The upper part of a hollow pump piston. Heights are from the top face of the plate that closes it below.

- Fresh air comes down a tube, 16 mm outside and 14 mm inside, ending at 9.5 mm, and must reach a rear chamber. Compressed air leaves a front chamber through the gap between that tube and the rod, 28 mm outside and 22 mm inside, ending at 25.5 mm.
- Plate: grooves 1.4 mm wide and 1 mm deep, on an 82.8 mm circle, along the line between the chambers, and round the front of the tube on a radius of 8.3 mm.
- One valve disc per chamber in the top, 28 mm behind and in front of the axis: 20 mm across, 3 mm stem, for a 2.5 mm wall.
- O-ring 85 × 5 mm, in a bore of 94 to 94.3 mm, resting on the plate.
- Upper stop: a flat ring, 29 to 38 mm across, met at 51.5 mm.

Pressure is up to 1 bar. The plate's skirt brings a 210 N side load, 10 mm below the datum. 50,000 a year.

Two sealed chambers, a closing plate and two tubes call for a plastic that both welds and cements, so this is an ABS injection moulding. The chambers open downwards, along the mould's pull.

A 2 mm wall divides them. The inner tube's seat opens to the rear below, and the rod's well opens to the front above it. A tongue 1 mm wide, with a 0.35 mm ridge that melts first, follows the plate's grooves, so one ultrasonic weld seals the rim and the dividing wall together.

The ring's groove floor is 85.3 to 85.6 mm across, which squeezes the ring 12 to 14%. The rim above it is 92.4 mm, 0.8 mm clear of the bore, so only the plate's skirt bears there.

The rod's socket is 26 mm deep and 33.5 mm outside, and its end is the upper stop. The side load bends its root, so six braces, 2 mm thick, run from the socket out towards the rim. Each valve seat has four windows, 145 mm² in all.

CAD program (CadQuery, mm):

```python
"""Piston body. Z = 0 lies 2.5 mm (WALL) below the datum, the top face of the plate."""

from math import radians, tan
import cadquery as cq

WALL, DRAFT = 2.5, 0.6
ROD_D, ROD_BORE = 28, 22
SOCKET_D, SOCKET_L = 33.5, 26
TUBE_D, TUBE_BORE = 16, 14
TUBE_SEAT_L, DUCT_D = 7, 19.2
CEMENT_GAP = 0.1
PISTON_H = 28
PISTON_RIM_D, GROOVE_D, GROOVE_W = 92.4, 85.3, 5.9
WELL_Z, DIVIDER, BRACES = 12, 2, 6
TONGUE = 1
WELD_RIDGE = 0.35
VALVE_Y, VALVE_PORT_D, VALVE_SPOKE = 28, 16.5, 1.6
VALVE_D = 20
STEM_D = 3


def lean(length):
    """What the draft takes off a side over this length."""
    return length * tan(radians(DRAFT))


def turned(*points, arc=360):
    """Revolves an outline of (radius, z) about Z."""
    outline = cq.Workplane("XZ").polyline(points).close()
    return outline.revolve(abs(arc), (0, 0, 0), (0, 1 if arc > 0 else -1, 0))


def rod_socket(body, mouth, way):
    """Cuts the plain socket in which an end of the rod is cemented."""
    r, floor = (ROD_D + CEMENT_GAP) / 2, mouth + way * SOCKET_L
    return body.cut(turned((0, mouth), (r + 0.6, mouth), (r + lean(SOCKET_L - 1), mouth + way), (r, floor), (0, floor)))


def tube_seat(floor, way):  # outline of the seat in which an end of the inner tube is cemented
    r, grip = TUBE_D / 2 + CEMENT_GAP, TUBE_SEAT_L - 1
    return [(TUBE_BORE / 2, floor), (r, floor), (r + lean(grip), floor + way * grip), (r + 0.4, floor + way * TUBE_SEAT_L)]


def valve_seats(body, z):
    """Cuts two seats through the wall above z: four windows round a stem hole."""
    seats = (
        cq.Sketch()
        .push([(0, VALVE_Y), (0, -VALVE_Y)])
        .circle(VALVE_PORT_D / 2)
        .rect(VALVE_D, VALVE_SPOKE, 45, mode="s")
        .rect(VALVE_D, VALVE_SPOKE, -45, mode="s")
        .circle(STEM_D / 2 + 2, mode="s")
        .circle(STEM_D / 2)
        .reset()
    )
    return body.cut(cq.Workplane("XY", origin=(0, 0, z)).placeSketch(seats).extrude(WALL))


def weld_seam(width, ridge=0):  # the ultrasonic weld runs round the rim and along the wall between the chambers
    rim, duct = (GROOVE_D - WALL) / 2, (DUCT_D + TUBE_BORE) / 4
    outline = (
        cq.Sketch()
        .circle(rim + width / 2)
        .circle(rim - width / 2, mode="s")
        .circle(duct + width / 2)
        .push([(0, DUCT_D / 2)])
        .rect(DUCT_D, DUCT_D, mode="s")
        .reset()
        .rect(2 * rim, width)
        .circle(duct - width / 2, mode="s")
        .clean()
    )
    seam = cq.Workplane("XY", origin=(0, 0, WALL)).placeSketch(outline).extrude(-TONGUE - ridge)
    if ridge:  # the tongue's edge lands first, and melts
        seam = seam.faces("<Z").edges().chamfer(ridge)
    return seam


r, land, deck, duct = GROOVE_D / 2, WALL + GROOVE_W, PISTON_H - WALL, DUCT_D / 2
well, rim, top = ROD_BORE / 2, WELL_Z + TUBE_SEAT_L, PISTON_H + SOCKET_L

# carries a side load from the socket to the rim
brace = cq.Solid.makeLoft([
    cq.Workplane("XY", origin=((ROD_D / 2 + reach) / 2, 0, z))
    .rect(reach - ROD_D / 2, DIVIDER - 2 * lean(z - PISTON_H))
    .val()
    for z, reach in ((PISTON_H, r - 2), (top - 2, SOCKET_D / 2 - 0.5))
])

body = turned((r - WALL, WALL), (r, WALL), (r + 0.15, land), (PISTON_RIM_D / 2, land), (PISTON_RIM_D / 2, land + WALL), (r, land + WALL),
              (r - 0.4, PISTON_H), (SOCKET_D / 2 + lean(SOCKET_L), PISTON_H), (SOCKET_D / 2, top), (0, top), (0, deck),
              (r - WALL - 0.5, deck))
body = body.edges("%CIRCLE").filter(lambda e: rim < e.Center().z < top).fillet(1)
for i in range(BRACES):
    body = body.union(cq.Workplane(obj=brace.rotate(cq.Vector(0, 0, 0), cq.Vector(0, 0, 1), i * 360 / BRACES)))

# wall between the chambers
body = body.union(
    cq.Workplane("XY", origin=(0, 0, WALL)).rect(GROOVE_D - WALL, DIVIDER).extrude(deck - WALL, taper=-DRAFT)
)

# the inner tube opens to the rear below its seat, the rod to the front above it
body = body.union(turned((0, WALL), (duct, WALL), (duct + 0.3, rim), (0, rim), arc=-180))
body = body.union(
    turned((0, WELL_Z - DIVIDER), (duct, WELL_Z - DIVIDER), (duct + 0.3, rim - DIVIDER), (well + DIVIDER - 0.5, rim - DIVIDER),
           (well + DIVIDER, deck), (0, deck), arc=180)
)
body = body.cut(
    turned((0, WALL), (TUBE_BORE / 2 + 0.2, WALL), *tube_seat(WELL_Z, 1), (well - 0.5, rim), (well, PISTON_H), (0, PISTON_H))
)
body = rod_socket(body, top, -1)
body = valve_seats(body, deck)
body = body.union(weld_seam(TONGUE, WELD_RIDGE))

result = body
```
